A short conveyor in a vending machine's lift has an elastic belt that must go on slack and then be stretched. This part holds one bearing of the tail roller on the outside of the conveyor's side wall. Measure from the roller's working axis, inward along the conveyor.

- Belt: 1,465 long when slack, 1 thick, on two 25 mm rollers 700 apart.
- The roller must move from 3 outward to 12 inward.
- Bearing: 13 outside, with a 15 mm flange 1 thick. The flange runs in a slot of the 2 mm side wall.
- Two 4.2 mm sheet-metal screws enter the wall on the axis line, 38 and 64 inward.
- Other screw heads, 8 across, sit 100 inward on that line, and 10.5 outward and 25.5 below.
- The machine's door is 14 off the wall.
- Yearly need: 600.

Round the rollers the belt measures 2 x 700 + 26π = 1,482 mm, which stretches it by 1.1%. For it to go on slack the roller must come in by half the difference, 8.3 mm. The 12 mm of travel covers that.

The part is a flat plate of 2 mm galvanised steel, 88 by 24 mm with round ends. The bearing's seat is drilled and reamed to 12.99 mm for a light press fit, since a laser-cut hole would not hold that size. Two slots, 4.5 mm wide with 15 mm of travel, lie in line with the seat, so the two screws guide the plate straight while it is drawn out and then clamp it.

Its outer end stands 12 mm beyond the axis. Fully in, its inner end is at 88 mm, and the next screw head begins at 96 mm.

The model, in build123d:

```python
"""Take up plate. Carries a tail bearing. The belt goes on slack with both plates pushed in; each is then drawn out until the belt runs true, and clamped."""

from build123d import *

CHEEK_T = 2
BEARING_SEAT = 12.99
TAKE_UP = (-3, 12)
TAKE_UP_SCREWS = (38, 64)
TAKE_UP_W = 24
CUT = Mode.SUBTRACT

with BuildPart() as part:
    with BuildSketch():
        SlotCenterPoint((TAKE_UP_SCREWS[1] / 2, 0), (0, 0), TAKE_UP_W)
        Circle(BEARING_SEAT / 2, mode=CUT)
        with Locations(*((u - sum(TAKE_UP) / 2, 0) for u in TAKE_UP_SCREWS)):
            SlotCenterToCenter(TAKE_UP[1] - TAKE_UP[0], 4.5, mode=CUT)
    extrude(amount=CHEEK_T)

result = part.part
```
